A centrifuge bucket holds a stack of four plastic blocks round one 50 mL tube. We need a part that keeps the stack together and lets the user lift it out by hand.

Heights are from the bucket's floor.

- Bucket cavity: 64.8 × 46.8 mm at the floor, 68 × 50 mm at the rim, 91.5 mm high.
- Stack: 64 mm long, 90 mm high. Each end has a notch 21 mm wide and 2 mm deep, and the underside a channel 21 mm wide and 1.6 mm deep.
- A seat under the tube stands across that channel and presses down at about 5 MPa.
- Blocks must come out for cleaning without tools.
- This part may stand no higher than 115 mm, or it meets the rotor.
- In use the floor is 156.5 mm from the spin axis, at 5,000 rpm.
- Autoclaved at 121 °C; 8,000 a year.

A springy U-shaped strap fits the channel and notches and needs no separate latch. Polypropylene flexes repeatedly and can be autoclaved, though its shape after many cycles has to be tested. It is injection moulded in one piece.

The strap is 20 mm wide and 1.6 mm thick, so it fills the channel's depth and lies flush under the stack. Its ends rise in the notches, 63.2 mm apart overall, and clear the bucket.

At 90.8 mm a lip on each side reaches 1.1 mm inwards over the top block, with 0.8 mm of play. A sloping upper face lets blocks snap in, and bending the sides outwards frees them. Above the lips, the sides run on as finger tabs to 110.6 mm, 19 mm above the bucket's rim.

Spinning presses each side down under its own weight: 905 kg/m³ × 0.111 m × 27,700 m/s² ≈ 2.8 MPa. It also throws the sides outwards, as they stand 31 mm off the bucket's middle: 905 kg/m³ × 0.0016 m × 0.031 m × (524 rad/s)² ≈ 0.012 MPa, or 0.25 N per mm of height. Each side bends until it lies on the bucket's wall, 2.4 mm out at the rim, and its lip leaves the top block; the spin itself holds the blocks down meanwhile. About the lowest 40 mm span the gap to the wall, which bends the foot by 0.25 N/mm × (40 mm)² / 6 ≈ 67 N·mm, or 8 MPa in a 20 × 1.6 mm section. Both together make about 11 MPa, a third of PP's yield strength at room temperature.

CAD program (FreeCAD, mm):

```python
"""Adapter carrier. A springy strap; its catches hold the stack, its tabs lift it out."""

import math

import FreeCAD as App
import Part
from FreeCAD import Vector

MODULE_L = 64
MODULE_H = 22.5
MODULES = 4
STRAP_W = 20
STRAP_T = 1.6
TAB_H = 20
CATCH_PLAY = 0.8
TAPER = math.tan(math.radians(0.6))

x, stack = MODULE_L / 2 - 0.4, MODULES * MODULE_H + CATCH_PLAY


def strap_section(y):
    """The U of the strap at y, drafted from the middle plane."""
    d = abs(y) * TAPER
    outer, inner = x - d, x - STRAP_T + d
    floor, top = STRAP_T - d, stack + TAB_H - d
    cx, r = x - 2, 2 - d  # the bottom corners' fillets keep their centres
    m = r * math.sqrt(0.5)

    def line(x1, z1, x2, z2):
        return Part.LineSegment(Vector(x1, y, z1), Vector(x2, y, z2)).toShape()

    return Part.Wire([
        line(-outer, top, -outer, 2),
        Part.Arc(Vector(-outer, y, 2), Vector(-cx - m, y, 2 - m), Vector(-cx, y, d)).toShape(),
        line(-cx, d, cx, d),
        Part.Arc(Vector(cx, y, d), Vector(cx + m, y, 2 - m), Vector(outer, y, 2)).toShape(),
        line(outer, 2, outer, top),
        line(outer, top, inner, top),
        line(inner, top, inner, floor),
        line(inner, floor, -inner, floor),
        line(-inner, floor, -inner, top),
        line(-inner, top, -outer, top),
    ])


def catch_section(y):
    """The right catch at y, drafted from the middle plane."""
    d = abs(y) * TAPER
    x1, x2 = x - STRAP_T - 1.1, x - 1
    run, rise = x2 - x1, 6
    slope = math.hypot(run, rise)
    points = [
        Vector(x2 - d, y, stack + d),
        Vector(x2 - d, y, stack + 7 - d * (slope + rise) / run),
        Vector(x1 + d, y, stack + 1 - d * (slope - rise) / run),
        Vector(x1 + d, y, stack + d),
    ]
    return Part.makePolygon(points + points[:1])


strap = Part.makeLoft([strap_section(y) for y in (-STRAP_W / 2, 0, STRAP_W / 2)], True, True)

# Round the tabs' top corners
width = STRAP_W + 0.2
outline = Part.makeBox(2 * MODULE_L, width, stack + TAB_H + 9.8, Vector(-MODULE_L, -width / 2, -10))
outline = outline.makeFillet(4, [e for e in outline.Edges if e.BoundBox.XLength > MODULE_L])
strap = strap.common(outline)

catch = Part.makeLoft([catch_section(y) for y in (-5, 0, 5)], True, True)
carrier = strap.multiFuse([catch, catch.mirror(Vector(0, 0, 0), Vector(1, 0, 0))]).removeSplitter()

result = carrier
Part.show(result)
```
